In the crank of a dividing head, this part guides a sprung index pin and carries the hand grip that lifts it by 16 mm. All stations count from the inner face of the crank arm, which is 12 mm thick with a 14 mm hole: at rest the pin's 10.94 mm piston fills 0 to 12 mm, its 6.97 mm stem runs on outward, and a spring of 9.4 mm outside diameter needs from 12 to 56.5 mm; the grip, bored 14.5 mm, must come to rest with its rim at 19 mm and has its inner end at 61 mm. To turn the crank, a hand holds the grip lifted and pushes it sideways with up to 74 N at 62 mm, in oil and chips, and the yearly need is 1,500.

One stepped sleeve does the guiding and sets both ends of the stroke. It is turned from free-cutting steel and blackened, with all three bores cut from the inner end, where pin and spring go in.

The 11 mm bore guides the piston and ends at 28 mm, so its shoulder stops the pin after 16 mm. A 9.8 mm bore houses the spring up to 56.5 mm. The last 4 mm has a 7.2 mm hole for the stem.

Outside, 14.04 mm presses into the arm. The press can close the bore by up to about 0.04 mm, and the piston has 0.06 mm of play. A 16 mm collar seats on the arm, and its other face, at 19 mm, stops the grip.

The 13.95 mm barrel ends at 60.5 mm, 0.5 mm short of the grip's inner end, so the rim lands first. At the arm's face the hand causes 74 N x 50 mm / 169 mm³ = 22 MPa.

The part in CadQuery (millimetres):

```python
"""Plunger sleeve."""

import cadquery as cq

EDGE = 0.3
CRANK_T = 12
GRIP_Z = (19, 72.5)
BARREL_COLLAR = 16
BARREL_D, BARREL_END, PISTON_D, SPRING_ROOM, SPRING_END, STROKE = 14, 60.5, 11, 9.8, 56.5, 16  # the stroke lifts the pin over a screw head in front of the dividing plate
STEM_HOLE = 7.2


def shaft(d, start, end):
    return cq.Workplane("XY", origin=(0, 0, start)).circle(d / 2).extrude(end - start)


def drill(d, depth):
    return cq.Workplane("XY").circle(d / 2).extrude(depth)


foot = shaft(BARREL_D + 0.04, 0, CRANK_T).faces("<Z").edges().chamfer(EDGE)
collar = shaft(BARREL_COLLAR, CRANK_T, GRIP_Z[0]).edges("%CIRCLE").chamfer(EDGE)
barrel = shaft(BARREL_D - 0.05, GRIP_Z[0], BARREL_END).faces(">Z").edges().chamfer(EDGE)

sleeve = (
    foot.union(collar)
    .union(barrel)
    .cut(drill(PISTON_D, CRANK_T + STROKE))
    .cut(drill(SPRING_ROOM, SPRING_END))
    .cut(drill(STEM_HOLE, BARREL_END))
)

result = sleeve
```
